The jaws of a display insect are soft foam on steel levers that swing them. This part stiffens a jaw from within.

Its datum is the point where its axis crosses the lever's nose:
- The nose is flat steel, 16 mm wide and 10 mm thick. The jaw's axis slopes 40° down from it.
- The foam is pushed on from the tip end and glued. It reaches nearly 200 mm from the datum.
- The last 50 mm of foam must stay free of steel, so that it bends aside when touched.
- The jaw must not turn on its core.
- A visitor's 150 N at the core's end, from any side, may leave no set.

Each figure has two jaws, which makes 40 a year.

A single rod would let the foam turn and would meet the nose on one side only. A hairpin solves both: its two legs lie 16 mm apart and straddle the nose, for a weld on each side.

The rod is 8 mm S355, bent round a 12 mm centre-line radius. The legs start 8 mm behind the datum. On a 40° slope they need that much to cross the nose's full 10 mm.

The round end lies 124 mm out, so more than 70 mm of foam beyond it can give way. Its smooth curve also guides the foam on.

From the nose to the end is 116 mm. A pull square to the hairpin gives 17.4 N·m on two legs, or 173 MPa, half of yield. That is the weak direction.

The model, in CadQuery:

```python
"""Jaw core."""

import cadquery as cq

JAW_NOSE_WIDE = 16
JAW_ROD = 8
JAW_CORE = (-8, 120)


def jaw_core_path():
    r = (JAW_NOSE_WIDE + JAW_ROD) / 2
    return (
        cq.Workplane("XY")
        .moveTo(JAW_CORE[0], -r)
        .lineTo(JAW_CORE[1] - r, -r)
        .tangentArcPoint((JAW_CORE[1], 0), relative=False)
        .tangentArcPoint((JAW_CORE[1] - r, r), relative=False)
        .lineTo(JAW_CORE[0], r)
        .wire()
    )


core = (
    cq.Workplane("YZ", origin=(JAW_CORE[0], -(JAW_NOSE_WIDE + JAW_ROD) / 2, 0))
    .circle(JAW_ROD / 2)
    .sweep(jaw_core_path(), clean=False)
)

result = core
```
